Design the foot that holds a lit flag's mast on the right side of a delivery robot. The side wall leans outward 1.3° toward the top; from the point where a 2 mm lamp lead leaves it, two M4 screws come through from inside, 13 mm ahead and 13 mm behind, and reach 6 mm beyond the skin, while the mast's axis stands 15 mm outside the wall and leans 8° back. The mast's stem ends in a 9.8 mm spigot, 14 mm long under a 12 mm shoulder, which sits 29 mm above that point and passes the lead down its middle; a gale puts 3 N on the flag 585 mm up, nothing may stand out more than 70 mm, and 150 are made a year for use in rain and sun.

The gale's 3 N acts about 560 mm above the socket, which is 1.7 N m. Along a 14 mm spigot that is about 5 MPa of edge pressure, well within nylon's reach. Two leaning directions and a crooked lead way would need slides in a mould, so at 150 a year I print the hub in PA12, then seal and paint it.

The body is a disc 54 mm across and 20 mm thick, in line with the mast. The 10 mm socket runs down into it with up to 5 mm of nylon on either side. A round foot, 40 mm across, meets the wall at the wall's own angle. In a side wind it props the hub 20 mm from the screws' line, so the two screws share about 90 N.

Holes in the foot take melted-in M4 inserts, as threads in nylon wouldn't last repeated removal. A 6 mm bore under the socket meets a slot from the wall, so the lead stays hidden.

The model, in CadQuery:

```python
"""Flag hub. z runs along the mast, x toward the body."""

import math
import cadquery as cq

SIDES = (1, -1)
HALF_W = 256
SEAM_Z = 478
SIDE_DRAFT = 1.3
FLAG_AT, FLAG_LEAN, FLAG_X, FLAG_HUB_D, FLAG_HUB_W = (-50, 422), 8, -270, 54, 20
STEM_Z = 27


def body_port(across, z):
    """A place on the cargo body's -x side, z outward and x up."""
    slope = math.tan(math.radians(SIDE_DRAFT))
    out = HALF_W + (z - SEAM_Z) * slope
    return cq.Location(cq.Plane((-out, across, z), (-slope, 0, 1), (-1, 0, -slope)))


FLAG_PORT = body_port(*FLAG_AT)
FLAG_HOLES = [(0, s * 13) for s in SIDES]
MAST = cq.Location((FLAG_X, *FLAG_AT), (-FLAG_LEAN, 0, 0))  # the flag hub's middle, z along the mast

wall = cq.Plane(MAST.inverse * FLAG_PORT)
hub = (
    cq.Workplane("YZ")
    .circle(FLAG_HUB_D / 2)
    .extrude(FLAG_HUB_W / 2, both=True)
    .edges("%CIRCLE")
    .fillet(3)
    .union(cq.Workplane(wall).circle(20).extrude(12))
    .union(cq.Workplane("XY").circle(14 / 2).extrude(STEM_Z + 2))
    .cut(cq.Workplane("XY", origin=(0, 0, STEM_Z + 2)).circle(10 / 2).extrude(-16))
    .cut(cq.Workplane("XY", origin=(0, 0, STEM_Z)).circle(6 / 2).extrude(-(STEM_Z + 6)))
    .cut(cq.Workplane(wall).center(4, 0).rect(16, 7).extrude(19))  # the lamp lead's way
    .cut(cq.Workplane(wall).pushPoints(FLAG_HOLES).circle(5 / 2).extrude(8))  # for inserts
)

result = hub
```
